One leg of a robot wrist's fork holds the undriven side of the tilt axis. Taking the tilt axis and the wrist's middle plane as datums, the leg stands on a base 63 mm from the axis, held by three M4 screws 28 mm apart and two 4 mm dowels 28 mm apart, all in a row 49.5 mm from the middle plane; the moving wrist's side passes at 43 mm. At 55 mm it receives the flange of a bearing carrier, 64 mm across with eight M3 screws on a 54 mm circle, whose 46 mm body passes through the leg and must be free to shift 0.3 mm each way before it is clamped. The bearing loads it with up to 300 N across the axis; the base is 70 mm wide, and 20 are made a year.

The carrier's flange seat and the moving wrist leave 12 mm between them. An 11 mm plate fills that and keeps 1 mm of running gap. It is milled from 6061, with outline and bore in one set-up.

The outline is a 70 mm half round on a straight leg as wide as the base. At its foot, 300 N × 63 mm = 19 N m acts in the plate's own plane. Over 11 × 70² / 6 = 9,000 mm³ that is 2 MPa, so stress doesn't set the thickness. The foot's M4 threads do need it: they have 3.5 mm of metal on each side.

The bore is 47 mm, which leaves 0.5 mm round the carrier's body, more than the 0.3 mm it has to shift. The eight M3 threads are blind, so no screw can reach the moving wrist. The foot's distance from the axis is held within a 0.05 mm band, so that it uses up little of the carrier's 0.3 mm. The driven leg sets the axis height, and the carrier shifts to suit it.

The model, in OpenSCAD:

```openscad
/*
Support cheek: the leg on the fork's undriven side.

The z axis is the tilt axis, and the foot points to -y. z = 0 is the leg's inner face, 44 mm from the wrist's middle plane; +z points outward.
Of the drive's sizes below, the leg takes only those of the ring screws, which here hold the bearing carrier.
*/

$fn = 96;
eps = 0.01;

DOWEL_PLAY = 0.04;      // round a dowel's free end
LEAD_IN = 0.5;
PITCH = [[3, 0.5], [4, 0.7]];
CORE = [[3, 2.5], [4, 3.3]];
DOWEL_D = 4;            // ISO 2338
DOWEL_LENGTH = 10;
EIGHTHS = [for (k = [0:7]) 22.5 + 45 * k];

RING_R = 27;
RING_SCREW = 3;

FORK_X = 70;
FORK_FOOT = 70;
FORK_BASE_T = 7;
CHEEK_T = 11;
FORK_SCREW = 4;
FORK_GRIP = 9;
FORK_SCREW_PITCH = 28;
FORK_DOWEL_PITCH = 28;
RING_GRIP = 7.6;
TRUNNION_WAY = 47;

CHEEK_L = FORK_FOOT - FORK_BASE_T;      // from the tilt axis to a cheek's foot
FORK_SCREWS = [-FORK_SCREW_PITCH, 0, FORK_SCREW_PITCH];
FORK_DOWELS = [-FORK_DOWEL_PITCH / 2, FORK_DOWEL_PITCH / 2];

function tap_depth(d, grip) = grip + 2 * lookup(d, PITCH);

// Holes go down from z = 0.
module hole(d, depth) {
    translate([0, 0, -depth])
        cylinder(d = d, h = depth + eps);
}

// Threads are plain, at their major diameter.
module tapped_hole(d, grip) {
    depth = tap_depth(d, grip);
    hole(d, depth);
    hole(lookup(d, CORE), depth + 2 * lookup(d, PITCH));
}

// The inset leaves the foot's edge where it is.
module cheek_outline(inset = 0) {
    r = FORK_X / 2 - inset;
    circle(r);
    translate([-r, -CHEEK_L])
        square([2 * r, CHEEK_L]);
}

module cheek_body() {
    hull() {
        linear_extrude(CHEEK_T - LEAD_IN)
            cheek_outline();
        linear_extrude(CHEEK_T)
            cheek_outline(LEAD_IN);
    }
}

module cheek_foot_holes() {
    translate([0, -CHEEK_L, CHEEK_T / 2])
        rotate([90, 0, 0]) {
            // cheek screws
            for (x = FORK_SCREWS)
                translate([x, 0, 0])
                    tapped_hole(FORK_SCREW, FORK_GRIP);
            // cheek dowels
            for (x = FORK_DOWELS)
                translate([x, 0, 0])
                    hole(DOWEL_D + DOWEL_PLAY, DOWEL_LENGTH / 2 + 1);
        }
}

module ring_screw_holes() {
    for (a = EIGHTHS)
        rotate([0, 0, a])
            translate([RING_R, 0, CHEEK_T])
                tapped_hole(RING_SCREW, RING_GRIP);
}

difference() {
    cheek_body();
    translate([0, 0, -eps])
        cylinder(d = TRUNNION_WAY, h = CHEEK_T + 2 * eps);
    ring_screw_holes();
    cheek_foot_holes();
}
```
